A folding ball hopper has four hinged leaves framed in 6 mm rod, and each open corner between two leaves needs a panel that keeps the balls in. With the hopper half open, the axes of the two rods at a corner meet at 58 degrees; distances count from that point. One rod stands upright and ends 213 or 222 mm up, depending on the side. The other slants away from it. Cloth loops 56 mm wide, centred 82 mm along each rod, are sewn to the panel. A cloth strip is sewn along its outer edge, 117 mm from the upright rod, between 93 and 155 mm up. As the hopper folds, the panel turns right over and the rods come up to 5.5 mm closer. Balls push on it with about 5 N. It is used outdoors; 40,000 are needed a year.

Plain cloth would sag outward here and wouldn't tie the leaves' movements together, so I want a plate that is stiff but can still be sewn. Polypropylene sheet does that without cracking at the needle holes, provided it is a UV-stabilised grade: plain polypropylene turns brittle in the sun and would soon tear along the stitches. At 1.5 mm thick, 5 N spread over a 100 mm span bends it by 1 to 2 mm.

The outline has four sides. Two run parallel to the rods, set back 8 mm from their axes. That strip is bridged by the loops' cloth alone, and so gives way when the rods come 5.5 mm closer. The top slopes from about the upright rod's end down to 158 mm at the outer edge, just above the cloth strip. All corners are rounded, by 3 to 9 mm, so that they don't scratch hands or cut the cloth.

The plate is flat and has no front or back, so one steel-rule die cuts all four corners, left and right.

CAD program (CadQuery, mm):

```python
"""Corner leaf. x counts from the upright rod's axis, y from the ground up; the two rods' axes meet at x = 0, y = 449.6."""

import math
import cadquery as cq

HINGE_X = 134
HINGE_Y = 146
END_HINGE_Z = 452
SIDE_HALF = 145
END_HALF, END_H, END_TOP_HALF, END_LEAN = 129, 132, 48, 52
CORNER_W = 117
CORNER_T = 1.5
CORNER_FRONT_Z = 608
CORNER_TOP_Z = 671
CORNER_WEB = 8


def polar(r, angle, x=0.0, y=0.0):
    return x + r * math.cos(math.radians(angle)), y + r * math.sin(math.radians(angle))


FRONT_LEAF = cq.Plane(origin=(0, -HINGE_Y, END_HINGE_Z), xDir=(-1, 0, 0), normal=(0, *polar(1, END_LEAN)))
END_SLANT = math.hypot(END_HALF - END_TOP_HALF, END_H)

END_FOOT, END_TOP = (FRONT_LEAF.toWorldCoords((-x, y, 0)) for x, y in ((END_HALF, 0), (END_TOP_HALF, END_H)))  # where the front leaf's left rod begins and ends
CORNER_WAY = cq.Vector(END_TOP.x - END_FOOT.x, END_TOP.y - END_FOOT.y, 0).normalized()
CORNER_RISE = math.asin((END_TOP.z - END_FOOT.z) / END_SLANT)
CORNER_START = (END_FOOT - cq.Vector(HINGE_X, -SIDE_HALF, 0)).dot(CORNER_WAY)  # from the side leaf's rod to the slanted rod's foot
CORNER_FOOT = END_HINGE_Z - CORNER_START * math.tan(CORNER_RISE)


def corner_sheet():
    """A stiff plate between two loops of cloth. Folded, its rods come up to 5.5 nearer each other; the loops' free cloth gives 8."""
    foot = CORNER_FOOT + CORNER_WEB / math.cos(CORNER_RISE)
    top_slope = (CORNER_FRONT_Z - CORNER_TOP_Z) / CORNER_W
    corners = [
        (CORNER_WEB, foot + math.tan(CORNER_RISE) * CORNER_WEB),
        (CORNER_W, foot + math.tan(CORNER_RISE) * CORNER_W),
        (CORNER_W, CORNER_FRONT_Z),
        (CORNER_WEB, CORNER_TOP_Z + top_slope * CORNER_WEB),
    ]
    plate = cq.Workplane("XY").polyline(corners).close().extrude(CORNER_T)
    for (x, y), radius in zip(corners, [9, 5, 3, 6]):
        plate = plate.edges(cq.selectors.NearestToPointSelector((x, y, CORNER_T / 2))).fillet(radius)
    return plate


result = corner_sheet()
```
